Design the part that closes a servo motor's rear and carries its rear bearing and encoder. Datum: motor axis on the frame's rear face, z rearward, y up.

- Frame: 80 mm square, bore 72.5. Corner reliefs leave 46 mm of each side and let the 10 mm heads of the M6 mounting screws pass at (±31.8, ±31.8); keep them clear. Four M4 bolts at (±19.5, ±35) end at z 8.5; a 2.5 mm dowel at (11.5, −37) stands 3.5 proud.
- Bearing: in a steel sleeve 32.06 across, z −9 to 1.2. Load 170 N radial, 40 N rearward. The shaft behind it is 11 mm.
- Winding resin: ends at z −4.2, with a 38.8 mm opening.
- Encoder: seats at z 4; socket 20.1 across for the first 1.5, 5.5 deep in all; three M2.5 screws on a 45 mm circle at 30°, 150°, 270°; 2 mm peg at radius 21, 210°.
- Cover: meets a gasket at z 10; M3 screws at (±35, ±19.5).
- Cable bush: upright at z 10.45, 9.5 across, half in the cover; wings 16.6 wide, 5.4 thick, y 40.6 to 47.4.

IP65, up to 100 °C. 20,000 a year.

Two rooms, a bearing seat and half a cable outlet have to come together in one short part, so I die-cast the bracket in A380 and machine only the working faces.

A 72.46 mm spigot, 3.5 long, centres it in the frame and carries an O-ring groove. The 32 mm sleeve seat is turned in the same chucking, so the bearing runs true to the frame. Of the sleeve's 0.06 mm interference, tolerances take 0.025 and heat 0.026; about 0.01 remains at 100 °C.

A 3 mm web separates winding and encoder. The hub reaches forward through the resin's opening, which puts the bearing beside the winding and saves length. Behind it, a milled pad and a 19.96 mm pilot place the encoder.

The M4 bolts get about 6.5 mm of thread and the cover screws 6 mm, in shoulders beside the corner reliefs. Cored recesses beyond the threads keep the tapping short. On top, a 24 mm wide block holds the bush's half and the pocket for its wings.

The model, in CadQuery:

```python
"""Rear bracket."""

import math
import cadquery as cq

SIDE = 80
FLAT = 46  # what the corner reliefs leave of each side
RELIEF_ROOT, RELIEF_R = 27.5, 5.5  # room for the head of an M6 cap screw
EDGE_R = 1
WALL = 3  # of bracket and cover
STOCK = 0.5  # on cast faces that are machined
LEAD_IN = 0.4  # chamfer of spigots and seats
SPIGOT_PLAY = 0.04
SHOULDER_NEAR, SHOULDER_FAR = 19.5, 35  # screws stand in the shoulders beside the reliefs
BOLT_PLACES = [(i * SHOULDER_NEAR, j * SHOULDER_FAR) for i, j in ((1, 1), (-1, 1), (-1, -1), (1, -1))]
COVER_SCREW_PLACES = [(y, x) for x, y in BOLT_PLACES]
BOLT_D = 4
DOWEL_PLACE = (11.5, -37)
DOWEL_SOCKET, DOWEL_SOCKET_DEPTH, DOWEL_BOSS_D = 2.95, 4, 6  # cored, for the free end of the frame's dowel
GROOVE_W = 2
GROOVE_DEPTH = 1.15
FRAME_Z = 9
FRAME_L = 57
REAR_REGISTER = 72.5
BRACKET_Z = FRAME_Z + FRAME_L
REAR_BEARING, REAR_BEARING_Z = (12, 28, 8), 57  # 6001, floating
BRACKET_L, BRACKET_DRAFT = 10, 1
WEB_FROM, WEB_TO = 0.5, 3.5
REAR_SPIGOT_L, REAR_SPIGOT_BORE = 3.5, 66.5
SLEEVE_D = 32
SLEEVE_LIP_T = 0.8
REAR_HUB_D = 37
WAVE_H = 1.4  # the wave washer stands 3.4 high when free, and pushes 40 N at this height
SLEEVE_L = REAR_BEARING[2] + WAVE_H + SLEEVE_LIP_T
SHAFT_HOLE, CARRIER_PILOT_D, CARRIER_Z = 14, 20, 70
SINK_D, SINK_DEPTH, TAP_LEAD_D = 5.2, 4, 2.9  # cored into the shoulders, behind each thread
BLOCK_W, BLOCK_L, BLOCK_H, BLOCK_R, BLOCK_FILLET = 24, 6, 11, 0.8, 1.2  # each half of the encoder outlet
BUSH_D, WING_W, WING_FROM, WING_TO, WING_DEPTH = 9, 17.6, 40.2, 47.8, 3
GASKET_GAP = 0.9
COVER_SCREW_D = 3
CARRIER_T = 1.5
CARRIER_POST_D = 7
CARRIER_PCD = 45
CARRIER_ANGLE = 30
CARRIER_SCREW_D = 2.5
PEG_HOLE = 2.1
PEG_R = 21


def slope(degrees):
    return math.tan(math.radians(degrees))


def turned_by(point, degrees):
    c, s = math.cos(math.radians(degrees)), math.sin(math.radians(degrees))
    return (point[0] * c - point[1] * s, point[0] * s + point[1] * c)


def round_body(*points):
    """A round body with the half section (radius, z)."""
    return cq.Workplane("XZ").polyline(points).close().revolve(360, (0, 0, 0), (0, 1, 0))


def rounded_outline(corners):
    """A polygon through corners (x, y) or (x, y, radius), listed anticlockwise."""
    outline = cq.Wire.makePolygon([cq.Vector(*c[:2]) for c in corners], close=True)
    for radius in sorted({c[2] for c in corners if len(c) == 3}):
        places = [c[:2] for c in corners if c[2:] == (radius,)]
        outline = outline.fillet2D(
            radius,
            [v for v in outline.Vertices() if any(math.dist(v.toTuple()[:2], p) < 0.001 for p in places)],
        )
    return cq.Sketch().face(outline)


def drafted(outline, wide_at, narrow_at, draft):
    """A prism of that outline at the height wide_at, which leans in by draft on its way to narrow_at."""
    return cq.Workplane("XY", origin=(0, 0, wide_at)).placeSketch(outline).extrude(narrow_at - wide_at, taper=draft)


def drafted_round(diameter, wide_at, narrow_at, draft):
    r = diameter / 2
    return round_body((0, wide_at), (r, wide_at), (r - abs(narrow_at - wide_at) * slope(draft), narrow_at), (0, narrow_at))


def placed(body, places):
    """Copies of a body at those places (x, y)."""
    return cq.Workplane("XY").pushPoints(places).eachpoint(lambda loc: body.val().moved(loc))


def four_corners(corner):
    return [(*turned_by(c, 90 * k), *c[2:]) for k in range(4) for c in corner]


BODY_CORNERS = four_corners([(SIDE / 2, FLAT / 2, EDGE_R), (RELIEF_ROOT, RELIEF_ROOT, RELIEF_R), (FLAT / 2, SIDE / 2, EDGE_R)])
ROOM_SHOULDER = [(SIDE / 2 - WALL, 14, 1.5), (31, 15.5, 3), (29.2, 22.2, 1.5)]  # round a screw
ROOM_CORNERS = four_corners(ROOM_SHOULDER + [(y, x, r) for x, y, r in ROOM_SHOULDER[::-1]])
CARRIER_PLACES = [turned_by((CARRIER_PCD / 2, 0), CARRIER_ANGLE + 120 * k) for k in range(3)]
PEG_PLACES = [turned_by((PEG_R, 0), CARRIER_ANGLE + 60 + 120 * k) for k in (1, 2)]


def spigot(diameter, root, tip):
    """Half section of a spigot with its O-ring groove, from the root to the chamfered tip."""
    r, way, middle = (diameter - SPIGOT_PLAY) / 2, math.copysign(1, tip - root), (root + tip) / 2
    near, far, floor = middle - way * GROOVE_W / 2, middle + way * GROOVE_W / 2, diameter / 2 - GROOVE_DEPTH
    return [(r, root), (r, near), (floor, near), (floor, far), (r, far), (r, tip - way * LEAD_IN), (r - LEAD_IN, tip)]


def outlet_block(seam, end):
    """Half of the encoder outlet, on top of the bracket."""
    top = SIDE / 2 + BLOCK_H
    outline = rounded_outline([(BLOCK_W / 2, SIDE / 2 - 2), (BLOCK_W / 2, top, BLOCK_R), (-BLOCK_W / 2, top, BLOCK_R), (-BLOCK_W / 2, SIDE / 2 - 2)])
    block = drafted(outline, seam, end, 2)
    return block.faces("<Z").edges().filter(lambda e: e.Center().y > SIDE / 2).fillet(BLOCK_R / 2)


def block_root(part, seam):
    """The edges where that half stands on the body."""
    near = part.edges().filter(lambda e: abs(e.Center().x) < BLOCK_W / 2 + 0.1 and abs(e.Center().y - SIDE / 2) < 0.3)
    return near.filter(lambda e: 0.5 < abs(e.Center().z - seam) < BLOCK_L + 1)


def bush_seat(seam, way, axis_at):
    """The trough and the pocket that hold the encoder lead's bush."""
    wings = cq.Sketch().rect(WING_W, WING_TO - WING_FROM).vertices().fillet(1)
    pocket = drafted(wings, seam - way * STOCK, seam + way * WING_DEPTH, 3).translate((0, (WING_FROM + WING_TO) / 2, 0))
    start, length = (0, SIDE / 2 - WALL - 2, axis_at), BLOCK_H + WALL + 4
    trough = cq.Workplane("XZ", origin=start).circle(BUSH_D / 2).extrude(-length)
    mouth = cq.Workplane("XZ", origin=start).moveTo(0, -way).rect(BUSH_D, 2).extrude(-length)
    return pocket.union(trough).union(mouth)


def bracket_casting():
    back, hub, rim, seat = BRACKET_L + STOCK, REAR_HUB_D / 2, REAR_SPIGOT_BORE / 2, SLEEVE_D / 2 - STOCK
    hub_end, pad = REAR_BEARING_Z - BRACKET_Z, CARRIER_Z - BRACKET_Z + STOCK
    floor = hub_end + SLEEVE_L - STOCK
    casting = drafted(rounded_outline(BODY_CORNERS), back, -STOCK, BRACKET_DRAFT)
    casting = casting.union(outlet_block(back, BRACKET_L - BLOCK_L))
    casting = block_root(casting, back).fillet(BLOCK_FILLET)
    casting = casting.union(drafted_round(REAR_REGISTER + 2 * STOCK, -STOCK, -REAR_SPIGOT_L, 2))
    casting = casting.union(drafted_round(REAR_HUB_D + 0.4, -REAR_SPIGOT_L, hub_end, 2))
    # the web lies between the winding's room and the encoder's
    pocket = round_body((hub + 0.2, -REAR_SPIGOT_L), (rim, -REAR_SPIGOT_L), (rim - 0.3, WEB_FROM), (hub + 0.5, WEB_FROM))
    casting = casting.cut(pocket.faces(">Z").edges().fillet(0.8))
    room = drafted(rounded_outline(ROOM_CORNERS), back, WEB_TO, 3)
    casting = casting.cut(room.faces("<Z").edges().fillet(0.8))
    casting = casting.union(drafted_round(CARRIER_PCD + CARRIER_POST_D - 0.5, WEB_TO, pad, 5))
    casting = casting.union(drafted_round(CARRIER_PILOT_D + 2 * STOCK, pad, pad + CARRIER_T - STOCK, 5))
    boss = drafted_round(DOWEL_BOSS_D, WEB_TO - 0.5, DOWEL_SOCKET_DEPTH + 2, 3)
    casting = casting.union(boss.translate((DOWEL_PLACE[0], DOWEL_PLACE[1] + 1, 0)))
    socket = drafted_round(DOWEL_SOCKET, -STOCK, DOWEL_SOCKET_DEPTH, 2)
    casting = casting.cut(socket.translate((*DOWEL_PLACE, 0)))
    casting = casting.cut(round_body((0, hub_end), (seat + 0.2, hub_end), (seat - 0.3, floor), (SHAFT_HOLE / 2, floor), (SHAFT_HOLE / 2 + 0.4, back), (0, back)))
    casting = casting.cut(bush_seat(back, -1, BRACKET_L + GASKET_GAP / 2))
    for core in (
        drafted_round(SINK_D, back, BRACKET_L - SINK_DEPTH + 1, 5),
        drafted_round(TAP_LEAD_D, -STOCK, BRACKET_L - SINK_DEPTH + 1, 1.5),
        drafted_round(BOLT_D + 2 * (LEAD_IN + STOCK), -STOCK, 3 * LEAD_IN, 45),  # leads the bolt into its thread
    ):
        casting = casting.cut(placed(core, BOLT_PLACES))
    return casting.cut(placed(drafted_round(SINK_D, -STOCK, SINK_DEPTH, 5), COVER_SCREW_PLACES))


hub_end, pad, pilot, seat = REAR_BEARING_Z - BRACKET_Z, CARRIER_Z - BRACKET_Z, (CARRIER_PILOT_D - SPIGOT_PLAY) / 2, SLEEVE_D / 2
pad_r, floor = (CARRIER_PCD + CARRIER_POST_D) / 2, hub_end + SLEEVE_L
bracket = (
    bracket_casting()
    .cut(cq.Workplane("XY", origin=(0, 0, BRACKET_L)).rect(2 * SIDE, 2 * SIDE).extrude(SIDE))
    .cut(round_body((SIDE, 0), *spigot(REAR_REGISTER, 0, -REAR_SPIGOT_L), (SIDE, -REAR_SPIGOT_L)))
    .cut(round_body((0, hub_end), (seat + LEAD_IN, hub_end), (seat, hub_end + LEAD_IN), (seat, floor), (0, floor)))
    # seat and pilot of the encoder carrier
    .cut(round_body((pad_r, pad), (pilot, pad), (pilot, pad + CARRIER_T - LEAD_IN), (pilot - 2 * LEAD_IN, pad + CARRIER_T + LEAD_IN), (pad_r, pad + CARRIER_T + LEAD_IN)))
)
for places, diameter in (
    (BOLT_PLACES, BOLT_D),
    (COVER_SCREW_PLACES, COVER_SCREW_D),
    (PEG_PLACES[:1], PEG_HOLE),
    (CARRIER_PLACES, CARRIER_SCREW_D),
):
    bracket = bracket.cut(cq.Workplane("XY").pushPoints(places).circle(diameter / 2).extrude(SIDE, both=True))

result = bracket
```
